Through this stub a vacuum vessel is pumped down before it is cooled. It stands square on the vessel's flat end, a 3 mm stainless sheet with a 19.1 mm hole, whose outer face is the datum. The joint has to be leak-tight and is closed from the vacuum side.

The free end takes a standard KF16 connection to ISO 2861: rim 30 mm, 15 degree back, and a centring ring of 17 mm. The clamp is 16 mm thick, and its middle lies 2 mm beyond our sealing face. Leave at least 10 mm under it for fingers, and keep the sealing face within 25 mm of the sheet. The bore should be 16 mm all the way. One per pump, 400 a year.

KF16 settles the outer end: a rim 30 mm across and 3 mm thick, a 15 degree back for the clamp, and a recess of 17.2 mm, 2.5 mm deep, for the centring ring. I am left with the stem and the foot.

The sealing face stands 18.5 mm above the sheet. The clamp's lower edge is then about 12.5 mm up, enough for fingers. The stem is 20 mm outside round the 16 mm bore, so its wall is 2 mm.

At the foot a 19 mm spigot drops into the hole, and the 20 mm stem rests on the sheet, which sets height and squareness without a fixture. The spigot is 4 mm long, so 1 mm shows inside to be fused from the vacuum side and no crevice faces the vacuum.

It is turned from 304 bar, which welds to the sheet. The sealing face is cut last, so that handling can't mark it.

The part in CadQuery (millimetres):

```python
"""Roughing port."""

from math import radians, tan
import cadquery as cq

PORT_D = 20
PORT_BORE = 16
PORT_SPIGOT, PORT_SPIGOT_L = 19, 4
KF_D = 30
KF_RIM = 3
KF_RECESS = 17.2
KF_DEPTH = 2.5
KF_SLOPE = 15
KF_H = 18.5
KF_BACK = KF_RIM + (KF_D - PORT_D) / 2 * tan(radians(KF_SLOPE))

floor = -PORT_SPIGOT_L

# On the XZ plane, local x is the radius and local y is the height.
flange = (
    cq.Workplane("XZ")
    .polyline([
        (0, 0),
        (PORT_D / 2, 0),
        (PORT_D / 2, KF_H - KF_BACK),
        (KF_D / 2, KF_H - KF_RIM),
        (KF_D / 2, KF_H),
        (0, KF_H),
    ])
    .close()
    .revolve(360, (0, 0), (0, 1))
)

port = (
    cq.Workplane("XY", origin=(0, 0, floor))
    .circle(PORT_SPIGOT / 2)
    .extrude(PORT_SPIGOT_L)
    .union(flange)
)

recess = (
    cq.Workplane("XY", origin=(0, 0, KF_H - KF_DEPTH))
    .circle(KF_RECESS / 2)
    .extrude(KF_DEPTH)
)
bore = (
    cq.Workplane("XY", origin=(0, 0, floor))
    .circle(PORT_BORE / 2)
    .extrude(KF_H - floor)
)

result = port.cut(recess).cut(bore)
```
